One side of a machine cabinet needs a cover that a technician can take off without tools, 150 a year. The opening is 1,024 mm wide and 514 mm high; positions are from the middle of its lower edge. Two M4 screw heads, 7 mm across and 4 mm high, stand up from the sill at x ±400, 12 mm behind the outer face. Magnetic catches of 60 N hang at the top at x ±400, with a door switch between them; their bodies begin 22 mm behind the outer face, and from 9 mm below the top edge their noses reach forward to the cover. Two snap-in pulls need holes of 68 x 36 mm. A partition at x 260 ends 1.5 mm behind the cover, and there keeps 10 mm clear of the opening's upper and lower edges: fan air from the electrics must leave beyond it, and air from the wet side low down near x 0. The cover's earth lead pushes on to a tab on its inner face, at x 48 and 444 mm up.

It hangs on nothing: it drops over the two screw heads and leans on the magnets. To come off it must rise more than 4 mm, so it is made 5 mm lower than the opening. It also has 2 mm to spare at each side.

The sheet is 1.52 mm DC01, laser-cut, folded and powder coated. The earth tab is a separate piece, not in the program below; it is needed because the paint insulates the cover from the frame. It must be spot welded on before coating, while the steel is bare, and its blade masked, as powder there would insulate the earth lead too. Flanges 21 mm deep on all four edges stiffen the large field and stop 1 mm short of the catches. Slots of 12 x 8.2 mm in the lower flange take the screw heads.

Each air stream has its own twelve slots, 120 x 6 mm, about 85 cm² for each stream. One group is at x 390 for the electrics and one low at x 0 for the wet side, so the partition keeps them apart, but for the narrow gap along its edge. The pulls sit at x ±300, high up, where a tug frees the magnets first.

The part in CadQuery (millimetres):

```python
"""Left panel. The air of the electrics leaves at x 390; that of the wet side leaves low, at x 0."""

import math
import cadquery as cq

X, Y, Z = cq.Vector(1, 0, 0), cq.Vector(0, 1, 0), cq.Vector(0, 0, 1)

SHEET = 1.52
TUBE = 38.1
BEND_R = 1.6
DEPTH = 1100
SILL_Z = 125
WAIST = 715
SILL_TOP = SILL_Z + TUBE
LINTEL_Z = WAIST - TUBE
SIDE_RAIL = DEPTH - 2 * TUBE
PANEL_FLANGE = 21
PANEL_GAP = 2
PANEL_LIFT = 5
PEG_Y = 12
PULLS, PULL_Z, PEGS = 300, 604, 400
DRY_VENTS, WET_VENTS = (390, 200), (0, 105)  # in the left panel
PULL_HOLE = (68, 36)

half = SIDE_RAIL / 2 - PANEL_GAP
top = LINTEL_Z - SILL_TOP - PANEL_LIFT
r = BEND_R + SHEET  # from the outer corner of a square bend to where the sheet is flat


def flange(middle, inward, length):
    """A square bend and its flange, centred on the middle of the outer corner of a sheet that lies toward inward."""
    outer, inner = (r - radius * math.sqrt(0.5) for radius in (r, BEND_R))
    return (
        cq.Workplane(cq.Plane(origin=middle, xDir=inward, normal=inward.cross(Y)))
        .moveTo(r, 0)
        .threePointArc((outer, outer), (0, r))
        .lineTo(0, PANEL_FLANGE)
        .lineTo(SHEET, PANEL_FLANGE)
        .lineTo(SHEET, r)
        .threePointArc((inner, inner), (r, SHEET))
        .close()
        .extrude(length / 2, both=True)
    )


width, height = 2 * (half - r), top - 2 * r
panel = cq.Workplane("XY", origin=(0, 0, top / 2)).box(width, SHEET, height, centered=(True, False, True))
for z, inward in ((0, Z), (top, -Z)):
    panel = panel.union(flange((0, 0, z), inward, width))
for x, inward in ((-half, X), (half, -X)):
    panel = panel.union(flange((x, 0, top / 2), inward, height))

pull_holes = (
    cq.Workplane("XZ")
    .pushPoints([(x, PULL_Z - SILL_TOP) for x in (-PULLS, PULLS)])
    .rect(*PULL_HOLE)
    .extrude(-SHEET)
)
panel = panel.cut(pull_holes)

# drop over the pegs
peg_slots = cq.Workplane("XY").pushPoints([(-PEGS, PEG_Y), (PEGS, PEG_Y)]).slot2D(12, 8.2).extrude(SHEET)
panel = panel.cut(peg_slots)

for x, z in (DRY_VENTS, WET_VENTS):
    vents = cq.Workplane("XZ").center(x, z).rarray(1, 14, 1, 12).slot2D(120, 6).extrude(-SHEET)
    panel = panel.cut(vents)

result = panel
```
